We need the part that makes a toy grabber click while its trigger slides, in both directions, without ever holding it. It sits on two fixed pegs, 2.0 to 2.1 mm in diameter. Take the lower peg as origin; the upper one is at (0, 11), and the trigger moves along x. Shoulders leave 5.2 mm of height between them.

The trigger carries a rack below, 2.5 mm thick and midway between the shoulders: even teeth at 2 mm pitch, with tips at y = −5.5 and roots at y = −6.3. At rest a root lies at x = −17.3. The rack may sit up to 0.3 mm lower through play. It passes 12.5 mm and back in every squeeze.

Keep the force on a tooth near 1 N, since a light spring must return the trigger. Walls limit the part to 22 mm ahead of the pegs and 3.5 mm behind them. Assembly drops it on sideways, onto a rack already in place. We need 200,000 a year.

Repeated bending and dry rubbing call for acetal, and one small moulding can be spring, nose and mounting together.

An arm 0.9 mm thick and 5 mm high reaches forward from a web that joins two eyes. With 16.4 mm from nose to web it has 3 × 2,700 × 0.304 / 16.4³ = 0.56 N/mm.

The nose is moulded 0.9 mm too low, so the rack always bends it. Play in the pegs and the rack can take up about 0.6 mm of that, and some pressure remains. The round nose stops 0.11 mm short of the root, so on a tooth the arm bends up to 0.9 + 0.69 = 1.59 mm, which gives 0.9 N and a strain of about 0.8%.

The nose slopes at 45° on both sides with a 0.4 mm tip radius, so it can't lock either way. Chamfers on its upper and lower edges let it ride up onto the rack as the eyes, 2.25 mm in bore, go over the pegs. They have to be large: 1 mm would leave the nose's end face 0.75 mm below the tooth tips, to land on the side of the rack. At 2 mm the end face clears the tips by 0.25 mm, and the nose keeps a tip 1.3 mm wide. Play between eyes and pegs can still let the nose hang 0.25 / 11 × 17.3 = 0.4 mm lower, so whoever fits the part must hold its nose up, away from the rack, until it is past the rack's edge.

The model, in FreeCAD:

```python
"""Click tongue. A springy arm, whose nose lies in the rack's last gap.

The origin is 1.8 mm ahead of the lower peg and 4.1 mm below it, at half the tongue's height.
TOOTH_TIP_Y and TONGUE_Y, the origin's own place, are measured from the axis of the grabber's shaft.
"""

import FreeCAD as App
import Part
from FreeCAD import Vector
from math import atan2, cos, hypot, sqrt

BREAK = 0.5  # radius of a broken edge
TOOTH_PITCH = 2
TOOTH_DEEP = 0.8
TOOTH_TIP_Y = -37
TONGUE_Y = -35.6
TONGUE_LONG = 15.5
TONGUE_THICK = 0.9
TONGUE_HIGH = 5
TONGUE_NOSE_R = 0.4
TONGUE_PRESS, TONGUE_LEAD = 0.9, 2  # the rack pushes the nose back by this much at rest, through the play of pegs and trigger; the nose's chamfer
TONGUE_PEGS = [(1.8, y) for y in (4.1, 15.1)]
TONGUE_EYE_D = 4.6
PEG_HOLE = 2.25


def outline(corners):
    """A polygon through corners (x, y, radius), as high as the tongue."""
    points = [Vector(x, y, -TONGUE_HIGH / 2) for x, y, radius in corners]
    body = Part.Face(Part.makePolygon(points + points[:1])).extrude(Vector(0, 0, TONGUE_HIGH))
    for x, y, radius in corners:
        if radius:
            upright = [e for e in body.Edges if all(hypot(v.X - x, v.Y - y) < 1e-5 for v in e.Vertexes)]
            body = body.makeFillet(radius, upright)
    return body


# It is drawn as moulded, with its nose in the rack that bends it back
half, flank = TONGUE_THICK / 2, atan2(TOOTH_DEEP, TOOTH_PITCH / 2)
point = TOOTH_TIP_Y - TOOTH_DEEP - TONGUE_PRESS - TONGUE_Y + TONGUE_NOSE_R * (1 / cos(flank) - sqrt(2))
side, (web, end) = -half - point, TONGUE_PEGS[-1]
tongue = outline([(web - TONGUE_THICK, half, BREAK), (-TONGUE_LONG - side, half, BREAK), (-TONGUE_LONG - side, -half, 0), (-TONGUE_LONG, point, TONGUE_NOSE_R),
                  (side - TONGUE_LONG, -half, TONGUE_THICK), (web + TONGUE_THICK, -half, TONGUE_THICK), (web + TONGUE_THICK, end, 0), (web - TONGUE_THICK, end, 0)])

eyes, cuts = [], []
for x, y in TONGUE_PEGS:
    base = Vector(x, y, -TONGUE_HIGH / 2)
    eye = Part.makeCylinder(TONGUE_EYE_D / 2, TONGUE_HIGH, base)
    eye.rotate(base, Vector(0, 0, 1), -90)  # the cylinder's seam lies within the web
    eyes.append(eye)
    cuts.append(Part.makeCylinder(PEG_HOLE / 2, TONGUE_HIGH, base))

# Chamfers let the nose ride up on the rack as the tongue goes on its pegs; they start above the tooth tips
for z in (TONGUE_HIGH / 2, -TONGUE_HIGH / 2):
    square = Part.makePolygon([Vector(0, point + TONGUE_LEAD, z), Vector(0, point, z + TONGUE_LEAD), Vector(0, point - TONGUE_LEAD, z),
                               Vector(0, point, z - TONGUE_LEAD), Vector(0, point + TONGUE_LEAD, z)])
    cuts.append(Part.Face(square).extrude(Vector(-2 * TONGUE_LONG, 0, 0)))

result = tongue.fuse(eyes).removeSplitter().cut(cuts).removeSplitter()
Part.show(result)
```
